Turning a knob on a small air pump bleeds air past this stem and so sets the pressure or vacuum. Distances run outwards from its seat.
- Seat: the edge of a 4 mm hole in a zinc body.
- Body bore: 7 mm core, tapped M8 × 1 from 5.9 to 17.9, where the body's face lies. A 4 mm vent to the room opens into the bore's side, centred at 3.5.
- Spring: round the stem from 18 to 29, 9.4 mm inside, pushing the knob outwards with 16 N when shut.
- Knob: moulded round the stem's outer end. Its hub starts at 29 and the knob ends at 44.
- Air: up to 7.5 bar under the seat.
- Fine control, at least 1 mm of lift within three turns, and a firm stop when shut.
- Damp air. 20,000 a year.

I turn the stem from brass C360 bar: it cuts fast, doesn't rust and runs well in a zinc thread.

The tip is a slim cone, 10° to the axis, growing from 2.4 to 6 mm, so it meets the 4 mm hole partway up and shutting it is the stop. One turn lifts it 1 mm and opens about 2 mm²; three turns open nearly 6 mm², under half the hole. That gives fine control.

Behind the cone a 6 mm neck runs to 9 mm from the seat, which keeps the thread clear of the vent. The M8 × 1 thread runs from 10 to 21 mm. Shut, 7.9 mm of it engages; after three turns, 4.9 mm. Air on the seat adds only 0.75 × 12.6 = 9 N to the spring's push.

The 8 mm shank passes inside the spring and ends in a shoulder at 29 mm, against the knob's hub. The 6 mm tail, 12.5 mm long, has a straight knurl from 31 to 40 mm, 24 flutes 0.3 mm deep, and a groove round its middle, 2 mm wide and 0.5 mm deep. On a plain tail only the moulding's shrinkage would grip, and this eases as the plastic creeps, while the spring keeps pushing the knob off and each firm shutting twists it. The plastic fills the flutes, which take the twist, and the groove, which takes the push: its wall has 6.5 mm² left between the flutes, so 16 N presses on it with only 2.5 N/mm². The hub's grip on the tail still needs a torque and pull test.

The model, in CadQuery:

```python
"""Needle."""

import math
import cadquery as cq

M8_FINE = (8, 1)
NEEDLE_SEAT_D = 4
NEEDLE_D = 6
NEEDLE_THREAD = (10, 21)
NEEDLE_SHOULDER = 29
NEEDLE_L = 41.5
NEEDLE_KNURL = (31, 40)  # holds the knob against twist
KNURL_FLUTES, KNURL_DEPTH = 24, 0.3
NEEDLE_GROOVE, NEEDLE_GROOVE_D = (34.5, 36.5), 5  # holds the knob against the spring

NEEDLE_SLOPE = math.tan(math.radians(10))
NEEDLE_OUTLINE = [  # radius, distance from the seat
    (1.2, (1.2 - NEEDLE_SEAT_D / 2) / NEEDLE_SLOPE),
    (NEEDLE_D / 2, (NEEDLE_D - NEEDLE_SEAT_D) / 2 / NEEDLE_SLOPE),
    (NEEDLE_D / 2, NEEDLE_THREAD[0] - 1),
    (M8_FINE[0] / 2, NEEDLE_THREAD[0]),
    (M8_FINE[0] / 2, NEEDLE_SHOULDER),
    (NEEDLE_D / 2, NEEDLE_SHOULDER),
    (NEEDLE_D / 2, NEEDLE_GROOVE[0]),
    (NEEDLE_GROOVE_D / 2, NEEDLE_GROOVE[0]),
    (NEEDLE_GROOVE_D / 2, NEEDLE_GROOVE[1]),
    (NEEDLE_D / 2, NEEDLE_GROOVE[1]),
    (NEEDLE_D / 2, NEEDLE_L),
]

needle = (
    cq.Workplane("XZ")
    .polyline([(0, NEEDLE_OUTLINE[0][1]), *NEEDLE_OUTLINE, (0, NEEDLE_L)])
    .close()
    .revolve(360, (0, 0, 0), (0, 1, 0))
)

flutes = (  # of the knurl: V-shaped, and closed at both ends
    cq.Workplane("XY", origin=(0, 0, NEEDLE_KNURL[0]))
    .polarArray(NEEDLE_D / 2, 0, 360, KNURL_FLUTES)
    .polygon(4, 2 * KNURL_DEPTH)
    .extrude(NEEDLE_KNURL[1] - NEEDLE_KNURL[0])
)

result = needle.cut(flutes)
```
